Four battery packs feed four rotor modules at 89 V. I need the common negative conductor between them, 3 a year, inside a dry cabin under a cover that is open at the back.

All connections are M8 and lie on one straight line. Positions from the aircraft's centre line, positive to the left:
- pack terminals at −268, −45, 135 and 358 mm
- module lugs at −203, −174, 174 and 203 mm
- charger lug at 240 mm

Each module takes 310 A in hover. If one pack drops out, the other three must carry all four modules until the aircraft has landed.

Positive terminals lie 48 mm below the negative ones; the cover is 30 mm above. Each screw head and nut gets an insulating cap with a 24 mm skirt. Nobody may be able to touch live metal.

Nine connections on one line make this a flat bar, laser-cut from 3.04 mm copper and 650 mm long, with nine 9 mm holes for M8.

The packs sit among the modules, so in normal hover no stretch carries more than 310 A. With 24 × 3.04 = 73 mm² that is 4.2 A/mm². The worst fault is the loss of the pack at −268. Both right-hand modules then draw 620 A through the stretch from −45 to −174, at 8.5 A/mm². That stretch has about 30 microohms and makes 12 W, which is acceptable for a flight to the nearest pad.

The 24 mm width equals the caps' skirts, so a cap covers the bare ring round its screw. Everything else gets 120 µm of epoxy powder, with the contact faces masked. The four corners are rounded to 4 mm in plan, because powder thins on sharp ones. The outer edges of the top and bottom faces are rounded to 0.5 mm ahead of coating: if they were square, the powder would thin there too and could leave live metal within reach.

CAD program (FreeCAD, mm):

```python
"""Minus bar."""

import FreeCAD as App
import Part
from FreeCAD import Vector

CABLE_LANE_X = 203
PACK_X = (90, -90, 313, -313)
MINUS_X = 45
BAR_W = 24
BAR_T = 3.04
BAR_EDGE_R = 0.5
FEEDER_X = {"front": CABLE_LANE_X, "rear": 174}
INLET = (240, 365)
SIDES = (1, -1)

CORNERS = [(end, side) for end in FEEDER_X for side in SIDES]  # front left, front right, rear left, rear right
FEEDERS = [side * FEEDER_X[end] for end, side in CORNERS]  # where each module's leads leave the bars


def copper_bar(*holes):
    length = max(holes) - min(holes) + BAR_W
    bar = Part.makeBox(length, BAR_W, BAR_T, Vector(min(holes) - BAR_W / 2, -BAR_W / 2, 0))
    upright = [e for e in bar.Edges if abs(e.Vertexes[0].Z - e.Vertexes[-1].Z) > BAR_T / 2]
    bar = bar.makeFillet(4, upright)
    rims = [e for e in bar.Edges if abs(e.Vertexes[0].Z - e.Vertexes[-1].Z) < BAR_T / 2]
    bar = bar.makeFillet(BAR_EDGE_R, rims)  # all but the holes' edges: powder thins on square ones
    return bar.cut([Part.makeCylinder(4.5, BAR_T + 2, Vector(x, 0, -1)) for x in holes])


result = copper_bar(*(x + MINUS_X for x in PACK_X), *FEEDERS, INLET[0])
Part.show(result)
```
